Inside an open-bottomed steel hood, a 12 V motor control board needs protection from fingers and loose wires. The board is 38 x 50 mm and 1.6 thick. From its centre, M3 screw points are at (-15, 21), (14, 3.7) and (-5.9, -21) mm. Two sockets 8.5 mm high face out over the lower edge, one 7.9 mm wide centred at x = -14 and one 19.7 mm wide at x = 8.1, and their plugs must come off with the cover on. A thin aerial lead leaves over the left edge at y = 11, about 2 mm above the board. A buzzer at (-12.7, 2) must be heard. Motor leads cross overhead, so everything, screw heads included, stays within 15 mm of the board's face. The supply can deliver 5 A into a fault. 2,000 a year.

A 5 A fault can start a fire, so the plastic is flame-retardant ABS. The shape has posts, openings and a skirt, and 2,000 a year justify a small mould for it.

The box has 1.5 mm walls and 10 mm of room over the board, which clears the 8.5 mm sockets. With its roof it stands 11.5 mm high, leaving 3.5 mm for screw heads. The skirt reaches 2.5 mm down, past the board's 1.6 mm edge, with 0.6 mm of play all round.

Three 6 mm posts reach the board's face, so the screws clamp the board through them and don't bend the roof.

All openings in the walls start at the rim, so the mould needs no slides. The socket notches are 1.6 mm wider than the sockets at the rim and taper by 3° a side. The lead's notch is 4 mm wide. Six 2.5 mm holes let the buzzer sound out. Walls have 1° of draft and posts 0.6°.

The part in CadQuery (millimetres):

```python
"""Board cover."""

import math
import cadquery as cq

M3_CLEAR = 3.4
BOARD_W = 38
BOARD_H = 50
BOARD_R = 2
BOARD_HOLES = [(-15, 21), (14, 3.7), (-5.9, -21)]
SOCKETS = {"Supply": (-14, 2), "Motor": (8.1, 5)}  # middle, pins
VH_PITCH = 3.96
VH_END = 1.95
VH_LOCK_H = 8.5
COAX_H = 1.9
COAX_NOTCH = 4
COAX_NOTCH_Y = 11
BUZZER_AT, SOUND_HOLE, SOUND_HOLES, SOUND_R = (-12.7, 2), 2.5, 5, 3.3
COVER_WALL, COVER_ROOM, COVER_SKIRT, COVER_POST_D = 1.5, 10, 2.5, 6
ROOT_R = 0.6  # the inside corners of moulded pieces


def pin_row(name):
    pins = SOCKETS[name][1]
    return [VH_PITCH * (k - (pins - 1) / 2) for k in range(pins)]


def socket_width(name):
    return 2 * (pin_row(name)[-1] + VH_END)


def drafted(r, low, top, angle, wide):
    """A cone for a boss or a core pin; r is its radius at the wide end, "low" or "top"."""
    less = r - (top - low) * math.tan(math.radians(angle))
    profile = [(0, low), (r if wide == "low" else less, low), (r if wide == "top" else less, top), (0, top)]
    return cq.Workplane("XZ").polyline(profile).close().revolve(360, (0, 0, 0), (0, 1, 0))


def cover_notch(at, turn, width, height):
    """An opening in the cover's wall, from its rim to so high above the board."""
    return (
        cq.Workplane("XY", origin=(0, 0, -COVER_SKIRT))
        .rect(3 * COVER_WALL, width)
        .extrude(COVER_SKIRT + height, taper=3)
        .faces(">Z")
        .edges("|X")
        .fillet(ROOT_R)
        .rotate((0, 0, 0), (0, 0, 1), turn)
        .translate((*at, 0))
    )


def cover_notches():
    """The aerial's lead leaves over the board's left edge, and the plugs stand out over its lower edge."""
    plugs = [cover_notch((x, -BOARD_H / 2 - 1), 90, socket_width(name) + 1.6, VH_LOCK_H + 0.4) for name, (x, _) in SOCKETS.items()]
    return [cover_notch((-BOARD_W / 2 - COVER_WALL, COAX_NOTCH_Y), 0, COAX_NOTCH, 2 * COAX_H), *plugs]


def cover_room():
    floor = cq.Sketch().rect(BOARD_W + 1.2, BOARD_H + 1.2).vertices().fillet(BOARD_R)
    return (
        cq.Workplane("XY", origin=(0, 0, -COVER_SKIRT))
        .placeSketch(floor)
        .extrude(COVER_SKIRT + COVER_ROOM, taper=1)
        .faces(">Z")
        .edges()
        .fillet(0.7)
    )


top = COVER_ROOM + COVER_WALL
rim = (
    cq.Sketch()
    .rect(BOARD_W + 1.2 + 2 * COVER_WALL, BOARD_H + 1.2 + 2 * COVER_WALL)
    .vertices()
    .fillet(BOARD_R + COVER_WALL)
)
cover = (
    cq.Workplane("XY", origin=(0, 0, -COVER_SKIRT))
    .placeSketch(rim)
    .extrude(COVER_SKIRT + top, taper=1)
    .faces(">Z")
    .edges()
    .fillet(2)
    .cut(cover_room())
)
for notch in cover_notches():
    cover = cover.cut(notch)

post = drafted(COVER_POST_D / 2, 0, COVER_ROOM + 0.5, 0.6, "top")
for x, y in BOARD_HOLES:
    cover = cover.union(post.translate((x, y, 0)))

# the posts' roots, on the ceiling
cover = (
    cover.edges("%CIRCLE")
    .filter(lambda e: abs(e.Center().z - COVER_ROOM) < 1e-3 and e.radius() > 2)
    .fillet(ROOT_R)
)

core_pin = drafted(M3_CLEAR / 2 + 0.11, 0, top, 0.6, "low")
for x, y in BOARD_HOLES:
    cover = cover.cut(core_pin.translate((x, y, 0)))

# the buzzer sounds through these holes
sound = (
    cq.Workplane("XY", origin=(*BUZZER_AT, COVER_ROOM - 1))
    .circle(SOUND_HOLE / 2)
    .polarArray(SOUND_R, 0, 360, SOUND_HOLES)
    .circle(SOUND_HOLE / 2)
    .extrude(COVER_WALL + 1)
)

result = cover.cut(sound)
```
